A drone's hub is a box of two thin plates 48 mm apart. Pillars tie the plates together, and four of the twelve also take the landing frame's bolts.
- Between the plates and each pillar end lies one 0.76 mm sheet flange, top and bottom.
- One M5 screw enters each end on the axis. Screws reach 7.7 mm into the pillar; the frame's bolts reach 8.8 mm.
- The flange's upright wall stands 6.2 mm from the pillar's axis. The bend between them has an inside radius of 0.8 mm, so the flat of the flange ends 5.4 mm from the axis.
- A hard landing puts about 205 N along a pillar, on top of the screw's clamping.
- Spray and wash water may get in.
- 2,400 a year.

The length follows from the stack: 48 − 2 × 0.76 = 46.48 mm. The diameter is mine to choose, as long as the ends sit on the flat of the flange, which ends at the bend 5.4 mm away. I take 10 mm round 6061 bar, which leaves 0.4 mm to the bend, 1.2 mm to the wall and 2.5 mm of metal round an M5 thread.

It is a lathe part: face, drill and tap one end, part off, then do the other. Each thread is 11 mm deep, so the longest bolt at 8.8 mm never bottoms before it clamps. The tapping drill goes 2.4 mm deeper for the tap's lead.

The middle 20 mm stays solid, which saves drilling right through. Both ends are alike, so nobody can fit it upside down. The landing load is small for this section; clamping and thread depth set the part. Tumbling takes off the burrs and anodising protects it.

CAD program (build123d, mm):

```python
"""Spacer."""

from build123d import *

HUB_GAP = 48
WEB_T = 0.76
SPACER_D, SPACER_H, SPACER_TAP = 10, HUB_GAP - 2 * WEB_T, 11
PITCH = {3: 0.5, 4: 0.7, 5: 0.8, 6: 1, 8: 1}
Z = Vector(0, 0, 1)
UP = (Align.CENTER, Align.CENTER, Align.MIN)


def facing(at, way):
    """A place at a point, with its z along way."""
    return Location(Plane(at, z_dir=way))


def rod(at, way, d, length, mode=Mode.ADD):
    with Locations(facing(at, way)):
        Cylinder(d / 2, length, align=UP, mode=mode)


def hole(at, way, d, depth):
    rod(at, way, d, depth, Mode.SUBTRACT)


def tapped(at, way, d, depth):
    """A blind thread, drilled three pitches deeper."""
    hole(at, way, d, depth)
    hole(at, way, d - PITCH[d], depth + 3 * PITCH[d])


with BuildPart() as spacer:
    Cylinder(SPACER_D / 2, SPACER_H, align=UP)
    tapped((0, 0, 0), Z, 5, SPACER_TAP)
    tapped((0, 0, SPACER_H), -Z, 5, SPACER_TAP)

result = spacer.part
```
